An electrician works the largest switch of a bypass panel by a handle on its face, and padlocks it there. Its position must be readable through the door's window.

Heights are from the handle's underside, 0.5 mm above the face; distances from the shaft's axis; all in mm.

- Shaft: 11.8 round, 20 high, with flats 8.9 apart along the grip; a 4 mm pin crosses it at height 12.
- Turn: 90°, estimated at 5.4 N m; 150 N of hand force at most. It must survive 200 N at its end.
- Locking pin, 30 from the shaft: head 19.8 across, from height 19.8 to 22.8, under a cone to 28.2. A spring holds it up; it moves down 6.
- Bush below that pin: 20.6 across, 3.5 high, pressed in.
- Padlock: a 6 to 8 mm shackle crosses at height 26.5 and pushes the cone down.
- Room: 110 from the shaft, 50 high.
- Indoors, 500 a year.

The grip reaches about 100 mm from the shaft. A hand at 92 mm needs 5.4 / 0.092 = 59 N, well under 150 N. The 200 N test then puts 200 × 0.1 = 20 N m on the shaft.

I mould it in flame-retardant nylon with 30% glass. It is 36 mm high and hollow from below, with 3 mm walls, because a solid grip would sink and cool slowly. A boss of about 20 × 17 mm takes the shaft's flats in a drafted socket, which fits closely only at the shaft's end, and the cross pin shares the torque. A 1.8 mm rib stiffens the crown. The long tapered tail and short nose show which way it points.

The locking pin's bore is 20.5 mm just above its mouth for the pressed bush. Above the pin's head it narrows to 18.5 mm, and that conical shoulder stops the pin against its spring. The shackle's hole is 8.5 mm.

Both cross holes are drilled in a jig. At 500 a year that is cheaper than slides in the mould.

The part in CadQuery (millimetres):

```python
"""Handle 400."""

import math
import cadquery as cq

DRAFT, FINE_DRAFT, CHAMFER, FINE_BLEND = 1, 0.75, 0.5, 0.5
PLAY, SLIP = 0.2, 0.1  # clearances in moulded or cut holes, and in reamed, broached or keyed ones
FACE_W = 167
OUTLINE = ((-32, 5), (-19, 13), (0, 17.5), (22, 15), (45, 12.5), (72, 10.5), (92, 8.5))
RIB_BLEND = 0.7
SHAFT_D = 12
SHAFT_FLATS = 9
SHAFT_IN_HANDLE = 20
HANDLE_H = 36
HUB_D = 48
HUB_T = 3
HANDLE_PIN_AT = 12
HANDLE_LEAN, HANDLE_FALL = 1, 3  # of its sides and its crown
HANDLE_WALL, HANDLE_BOSS, SPINE_T, SPINE_FOOT = 3, (20, 17), 1.8, 15
CROSS_PIN = 4
LOCK_AT = 30
LOCK_HEAD = 19.8
LOCK_RIM = 22.8
LOCK_RAMP = 30
SHACKLE_AT, SHACKLE_HOLE = 26.5, 8.5  # for a shackle of 6 to 8
LOCK_BORE, LOCK_CHAMBER, LOCK_BOSS_D, LOCK_BOSS_BLEND = 20.5, 18.5, 25, 1
LOCK_BUSH_H = 3.5


def inside_box(p0, p1):
    """Selects what lies wholly within a box."""
    return cq.selectors.BoxSelector(p0, p1, boundingbox=True)


def cross_hole(d, x, z):
    return cq.Workplane("XZ", origin=(x, 0, z)).circle(d / 2).extrude(HUB_D, both=True)


def grip_section(stations, inset, z):
    """The outline of a grip with round ends, drawn in by inset."""
    half = [(x, w - inset) for x, w in stations]
    (x0, w0), (x1, w1) = half[0], half[-1]
    return (
        cq.Workplane("XY", origin=(0, 0, z))
        .spline([(x, -w) for x, w in half])
        .tangentArcPoint((x1, w1), relative=False)
        .spline(half[::-1])
        .tangentArcPoint((x0, -w0), relative=False)
        .wire()
        .val()
    )


def grip(stations, height, lean, fall, blend, inset=0, boss=None):
    """A grip whose sides lean in and whose crown falls towards the tail; with inset, the hollow in it, which a boss in the tail may part."""
    crown = stations[-1][0] ** 2 / (2 * fall)
    sections = [
        grip_section(stations, inset, -1 if inset else 0),
        grip_section(stations, inset + lean, height + 1),
    ]
    part = cq.Workplane(obj=cq.Solid.makeLoft(sections))
    if boss is not None:
        top = LOCK_BOSS_D / 2
        foot = top - (height + 4) * math.tan(math.radians(FINE_DRAFT))
        part = part.cut(
            cq.Workplane(obj=cq.Solid.makeCone(foot, top, height + 4, cq.Vector(boss, 0, -2)))
        )
        # the four upright edges where the boss meets the sides
        part = part.edges(
            cq.selectors.BoxSelector((boss - 10, -15, height / 4), (boss + 10, 15, 3 * height / 4))
        ).fillet(LOCK_BOSS_BLEND)
    part = part.intersect(
        cq.Workplane("XZ", origin=(0, 0, height - crown))
        .circle(crown - inset)
        .extrude(HUB_D, both=True)
    )
    return part.faces("%CYLINDER").edges().fillet(blend)


def socket(d, flats, engaged, depth):
    """A drafted socket that closes on the flats at the end of its shaft."""
    mouth = 2 * engaged * math.tan(math.radians(FINE_DRAFT)) - SLIP / 2
    r, y = (d + mouth) / 2, (flats + mouth) / 2
    x = math.sqrt(r**2 - y**2)
    return (
        cq.Workplane("XY")
        .moveTo(x, -y)
        .threePointArc((r, 0), (x, y))
        .lineTo(-x, y)
        .threePointArc((-r, 0), (-x, -y))
        .close()
        .extrude(depth, taper=FINE_DRAFT)
    )


def rib_section(t, top, foot):
    """A drafted rib that hangs from top, with a rounded edge."""
    tip = t / 2 - (top - foot) * math.tan(math.radians(FINE_DRAFT))
    points = [(-t / 2, top), (-tip, foot), (tip, foot), (t / 2, top), (-t / 2, top)]
    return cq.Sketch().polygon(points).vertices("<Y").fillet(FINE_BLEND)


def lock_cone(d):
    """A point of the locking pin's cone, which is also its seat in the handle."""
    return d, round(LOCK_RIM + (LOCK_HEAD - d) / 2 * math.tan(math.radians(LOCK_RAMP)), 2)


form = (OUTLINE, HANDLE_H, HANDLE_LEAN, HANDLE_FALL)
ceiling = HANDLE_H - HANDLE_WALL - CHAMFER
outside = grip(*form, blend=2.5)
hollow = grip(*form, inset=HANDLE_WALL, blend=0.8, boss=LOCK_AT)

# The boss for the shaft, left standing in the hollow and blended into the crown
shaft_boss = (
    cq.Workplane(cq.Plane((0, 0, HANDLE_H), (1, 0, 0), (0, 0, -1)))
    .placeSketch(cq.Sketch().rect(*HANDLE_BOSS).vertices().fillet(7))
    .extrude(HANDLE_H + 2, taper=DRAFT)
)
boss_x, boss_y = HANDLE_BOSS[0] / 2, HANDLE_BOSS[1] / 2
hollow = (
    hollow.cut(shaft_boss)
    .edges(inside_box((-boss_x - 1, -boss_y - 1, 2 * HANDLE_H / 3), (boss_x + 1, boss_y + 1, HANDLE_H)))
    .fillet(RIB_BLEND)
)

# A rib along the grip, left standing in its hollow and blended into it
spine = (
    cq.Workplane("YZ")
    .placeSketch(rib_section(SPINE_T, HANDLE_H, SPINE_FOOT))
    .extrude(FACE_W)
)
hollow = (
    hollow.cut(spine)
    .edges(inside_box((0, -1.2, SPINE_FOOT - 1), (FACE_W, 1.2, HANDLE_H)))
    .edges("not |X")
    .fillet(FINE_BLEND)
)

# The seat of the locking pin
seat = [(LOCK_BORE + CHAMFER, 0), (LOCK_BORE, 2 * CHAMFER), (LOCK_BORE, LOCK_BUSH_H - CHAMFER)]
profile = [*seat, lock_cone(LOCK_HEAD + PLAY), lock_cone(LOCK_CHAMBER), (LOCK_CHAMBER - 2 * PLAY, ceiling)]
bore = (
    cq.Workplane("XZ")
    .polyline([(0, 0), *[(d / 2, z) for d, z in profile], (0, ceiling)])
    .close()
    .revolve(360, (0, 0, 0), (0, 1, 0))
    .translate((LOCK_AT, 0, 0))
)

socket_top = HANDLE_H - HANDLE_WALL
result = (
    cq.Workplane("XY")
    .circle(HUB_D / 2)
    .extrude(HUB_T, taper=20)
    .union(outside)
    .cut(hollow)
    .cut(socket(SHAFT_D, SHAFT_FLATS, SHAFT_IN_HANDLE, socket_top))
    .edges(inside_box((-7, -7, socket_top - 0.5), (7, 7, socket_top + 0.5)))
    .fillet(RIB_BLEND)
    .cut(bore)
    .edges(cq.selectors.NearestToPointSelector((LOCK_AT, 0, ceiling)))
    .fillet(RIB_BLEND)
    .cut(cross_hole(CROSS_PIN, 0, HANDLE_PIN_AT))
    .cut(cross_hole(SHACKLE_HOLE, LOCK_AT, SHACKLE_AT))  # for a padlock
)
```
